The weapon's drive shaft in a walking combat robot ends in a flanged ball bearing on each side. That bearing is pressed into its 3 mm plate from the inside, so a knock from outside can drive it inward, out of its seat. This piece has to stop that.

Distances run outward from the end face of the chain sprocket, which is pinned to the shaft.
- The bearing's inner face lies at 3.5 mm.
- Shaft: 9.99 mm diameter. Sprocket boss: 16 mm.
- Inner ring: 10 mm bore, 12.9 mm outside. Nothing may rub on the shield or outer ring.
- The bearing's body stands 1 mm beyond the far side of the plate; the seat must stay filled after a knock.
- The rest of the shaft assembly can shift 0.3 mm.
- The shaft turns at 50 rpm and must not be clamped endwise.
- Two a year.

A knock should travel through the inner ring into the sprocket and shaft, so I fill most of the 3.5 mm gap with a plain ring. At 3.2 mm long it leaves 0.3 mm of float. Add the 0.3 mm that the shaft can shift, and the bearing moves 0.6 mm at most. It has 1 mm to spare beyond the plate, so the seat stays filled.

The outside is 12.5 mm, which keeps the ring within the 12.9 mm inner ring and off the shield. The 10.05 mm bore slides onto the shaft with 0.06 mm of play.

Aluminium 7075 is hard enough for knocks and weighs about 0.4 g here. The ring is reamed, parted from bar and faced to length, since the length is the size that matters. The outer edges have 0.3 mm chamfers.

The model, in build123d:

```python
"""Bearing spacer."""

from build123d import *

LEAD_IN = 0.3
FLOAT = 0.3
PLATE = 3
SHAFT_BEARING = (10, 19, 5, 21, 1, 12.9)  # F6800ZZ
FLANGE = SHAFT_BEARING[4]
SHAFT_D = SHAFT_BEARING[0]
NOSE_D = 12.5
SPROCKET_T = 2.8
SPROCKET_LENGTH = 10.4
BOOM_Y, BOOM_GAP = 108, 21
BOOM_OUTER_Y, BOOM_MID_Y = BOOM_Y + PLATE + BOOM_GAP, BOOM_Y + PLATE + BOOM_GAP / 2
OUTER_Y = BOOM_OUTER_Y + PLATE
ON_FLOOR = (Align.CENTER, Align.CENTER, Align.MIN)
SPROCKET_Y = BOOM_MID_Y - SPROCKET_T / 2


def sleeve(d, bore, length):
    with BuildPart() as tube:
        Cylinder(d / 2, length, align=ON_FLOOR)
        chamfer(tube.edges().filter_by(GeomType.CIRCLE), LEAD_IN)
        Hole(bore / 2)
    return tube.part


SPROCKET_END_Y = SPROCKET_Y + SPROCKET_LENGTH
BEARING_SPACER = (NOSE_D, SHAFT_D + 0.05, OUTER_Y - FLANGE - FLOAT - SPROCKET_END_Y)  # the nose that keeps the arm shaft's outer bearing in its seat

result = sleeve(*BEARING_SPACER)
```
